Design the body of a small ROV thruster: it holds the motor, guards the propeller and plugs into the frame. 180 a year.

Datum: shaft axis z, positive toward the cable; y = z = 0 on the mount's centreline.
- Propeller: 57 mm, blades z −24 to −9; hub 36 mm in diameter, up to z 2.
- Motor flange: 32 mm, z 7 to 12, seated at z 12; M3 threads at radius 11, 45° and 225°, for 12 mm screws; 6.5 mm cable and water holes at x ±11.
- Shaft collar: 8 mm, up to z 18; shaft end at z 20.
- Cable cover: two 3 mm thread-forming screws at y ±14.5.
- Frame socket: face at x −38, 19 (along y) × 17 mm, R3.5, 12 deep; 3 mm lock screws along y and z, 6 mm below the face.

Thrust is 20 N at most. A 100 N knock may land anywhere on the rim, and the propeller must stay free. Sea water.

Ring, motor pod, struts and plug would be hard to mill and costly to mould at 180 a year. Printed from nylon powder with the shaft upright, they are one piece of PA12.

The throat is 60 mm, 1.5 mm clear of the blades. The outside swells to 67 mm, so the wall reaches 3.5 mm and thins toward both ends, with a flare at the inlet.

Four struts hold the 37 mm pod. Three are 3 mm thick. The one at the neck is 11 mm, because it carries the motor's load and knocks to the frame.

The peg is 18.8 × 16.8 × 11.5 mm, with 0.2 mm of play. A knock on the far rim acts 71.5 mm from its root: 7.2 N m on about 810 mm³ gives 9 MPa. Its shape stops it turning, and crossed 2.4 mm pilot holes take the lock screws.

How far the rim yields toward the blades has to be tested.

CAD program (CadQuery, mm):

```python
"""Duct."""

import math
import cadquery as cq

M3_CLEAR = 3.4
M3_PILOT = 2.4
SCREW_L = 12
SOCKET_D = 23
LEAD_IN = 0.5
LOCK_BORE = 6
KEY_L, KEY_W, KEY_R, KEY_PLAY, KEY_DEPTH, PEG_LEAD = 19, 17, 3.5, 0.2, 12, 1
RAIL_T = 12
PAD, NECK_D = 38, 26
DUCT_EXIT, DUCT_INLET, DUCT_BORE, DUCT_D = -27, 15, 61.6, 67
THROAT_D, THROAT_END = 60, -23  # the wall falls from 3.4 to 2.1 along the blades; a knock of 100 N may take 1.2 of their 1.5 of clearance, which has to be tested
POD_D, POD_FOOT, POD_TOP, STRUT_T, STRUT_FOOT = 37, 3, 23, 3, -7
ARM_T = 11  # the strut at the neck carries the motor and takes knocks
CAP_SCREW_R = 14.5
CABLE_R = 11
CABLE_HOLE = 6.5
BASE_D = 32
BASE_T = 5
BASE_TOP = 12
MOTOR_SCREW_R, MOTOR_SCREW_AT = 11, 45
COLLAR_D = 8


def polar(r, angle):
    return r * math.cos(math.radians(angle)), r * math.sin(math.radians(angle))


def key_peg(plane, length):
    return (
        cq.Workplane(plane)
        .sketch()
        .rect(KEY_L - KEY_PLAY, KEY_W - KEY_PLAY)
        .vertices()
        .fillet(KEY_R)
        .finalize()
        .extrude(-length)
        .faces("<X")
        .edges()
        .chamfer(PEG_LEAD)
    )


MOTOR_SCREWS = [polar(MOTOR_SCREW_R, MOTOR_SCREW_AT + a) for a in (0, 180)]
MOTOR_SCREW_SEAT = BASE_TOP - BASE_T + SCREW_L
CAP_SCREWS = [(0, -CAP_SCREW_R), (0, CAP_SCREW_R)]
POD_WAYS = [(-CABLE_R, 0), (CABLE_R, 0)]  # the cable, and the water that floods the cap

r, pod = DUCT_BORE / 2, POD_D / 2
duct = (
    cq.Workplane("XZ")
    .moveTo(r + 1.2, DUCT_EXIT)
    .threePointArc((DUCT_D / 2, 0), (r + 2, DUCT_INLET))
    .lineTo(0, DUCT_INLET)
    .lineTo(0, DUCT_EXIT)
    .close()
    .revolve(360, (0, 0, 0), (0, 1, 0))
)

neck_plane = cq.Plane.named("YZ", origin=(-PAD, 0, 0))
duct = duct.union(cq.Workplane(neck_plane).circle(NECK_D / 2).extrude(PAD))
duct = duct.union(key_peg(neck_plane, KEY_DEPTH - LEAD_IN))

# the water's way, flared at the inlet
water = (
    cq.Workplane("XZ")
    .moveTo(0, DUCT_INLET)
    .lineTo(0, DUCT_EXIT)
    .lineTo(r, DUCT_EXIT)
    .lineTo(THROAT_D / 2, THROAT_END)
    .lineTo(THROAT_D / 2, 0)
    .tangentArcPoint((r + 0.9, DUCT_INLET), relative=False)
    .close()
    .revolve(360, (0, 0, 0), (0, 1, 0))
)
duct = duct.cut(water)

duct = duct.union(
    cq.Workplane("XY", origin=(0, 0, POD_FOOT)).circle(pod).extrude(POD_TOP - POD_FOOT)
)
for turn in range(0, 360, 90):
    strut = (
        cq.Workplane("XZ")
        .polyline([
            (pod - 1, POD_FOOT + 2),
            (r + 1, STRUT_FOOT),
            (r + 1, POD_FOOT + 5),
            (pod - 1, DUCT_INLET + 3),
        ])
        .close()
        .extrude((ARM_T if turn == 180 else STRUT_T) / 2, both=True)
        .rotate((0, 0, 0), (0, 0, 1), turn)
    )
    duct = duct.union(strut)

duct = duct.cut(
    cq.Workplane("XY", origin=(0, 0, POD_FOOT))
    .circle(BASE_D / 2 + 0.15)
    .extrude(BASE_TOP - POD_FOOT)
)
duct = (
    duct.faces(">Z")
    .workplane(origin=(0, 0, POD_TOP))
    .pushPoints([(0, 0)])
    .hole(COLLAR_D + 4, POD_TOP)
    .pushPoints(POD_WAYS)
    .hole(CABLE_HOLE, POD_TOP)
    .pushPoints(MOTOR_SCREWS)
    .cboreHole(M3_CLEAR, LOCK_BORE, POD_TOP - MOTOR_SCREW_SEAT, POD_TOP)
    .pushPoints(CAP_SCREWS)
    .hole(M3_PILOT, 9)
)

for plane in ("XY", "XZ"):
    duct = duct.cut(
        cq.Workplane(plane, origin=(-PAD - RAIL_T / 2, 0, 0))
        .circle(M3_PILOT / 2)
        .extrude(SOCKET_D / 2, both=True)
    )

result = duct
```
